- Guards a servo's lead where it leaves the case, and keeps a tug on the lead away from the solder joints.
- Datum: outer face of the case's end wall, x outward.
- The wall is 1.1 mm thick, with a window 6.2 x 3.4 mm, corner radius 1.0.
- The lead is flat, three PVC cores of 1.3 mm side by side, 3.9 x 1.3 mm over all, through the window's centre.
- It is fitted by hand from inside the case, drawn through by the lead.
- The circuit board's edge lies 4.8 mm inward of the datum, and the lead must still bend past it.
- Air inside is warm, below 70 °C. 200,000 a year.

A pull outward is the load, so the wide end belongs inside. A flange 7.4 x 4.6 mm overlaps the window by 0.6 mm all round and bears on the wall. It is 0.8 mm thick, which leaves about 2.9 mm to the board for the lead to bend.

I mould it in soft TPU straight onto the lead. It bonds to the PVC, so the pull passes into the flange without a knot or clamp.

The neck fills the window over the wall's 1.1 mm. Outside, a nose 2.3 mm long stands 0.3 mm proud of the window as a barb and tapers by 13° a side. Its tip is about 5.7 x 2.9 mm, smaller than the window, so it finds its own way in. I estimate about 35 N to draw it home, still to be tried.

CAD program (build123d, mm):

```python
"""Grommet. Along x, from the outer face of the cup's end wall. It is moulded onto the lead and bonds to it; it goes in nose first from inside, and its flange takes a pull."""

from build123d import *

CUP_WALL = 1.1
WINDOW_W, WINDOW_H, WINDOW_R = 6.2, 3.4, 1.0
WIRE_D = 1.3
CORES = {"yellow": 1, "red": 0, "black": -1}  # each core's place across the flat lead
GROMMET_NOSE, GROMMET_RIM, GROMMET_TAPER = 2.3, 0.3, 13.0
FLANGE_RIM, FLANGE_T = 0.6, 0.8


def flat_lead(reach):
    """A straight length of the lead, so far each way along x."""
    with BuildPart() as lead:
        with BuildSketch(Plane.YZ):
            SlotOverall(len(CORES) * WIRE_D, WIRE_D)
        extrude(amount=reach, both=True)
    return lead.part


with BuildPart() as grommet:
    with BuildSketch(Plane.YZ):
        RectangleRounded(WINDOW_W + 2 * GROMMET_RIM, WINDOW_H + 2 * GROMMET_RIM, WINDOW_R + GROMMET_RIM)
    extrude(amount=GROMMET_NOSE, taper=GROMMET_TAPER)
    with BuildSketch(Plane.YZ):
        RectangleRounded(WINDOW_W, WINDOW_H, WINDOW_R)
    extrude(amount=-CUP_WALL)
    with BuildSketch(Plane.YZ.offset(-CUP_WALL)):
        RectangleRounded(WINDOW_W + 2 * FLANGE_RIM, WINDOW_H + 2 * FLANGE_RIM, WINDOW_R + FLANGE_RIM)
    extrude(amount=-FLANGE_T, taper=GROMMET_TAPER)
    add(flat_lead(GROMMET_NOSE + 1), mode=Mode.SUBTRACT)

result = grommet.part
```
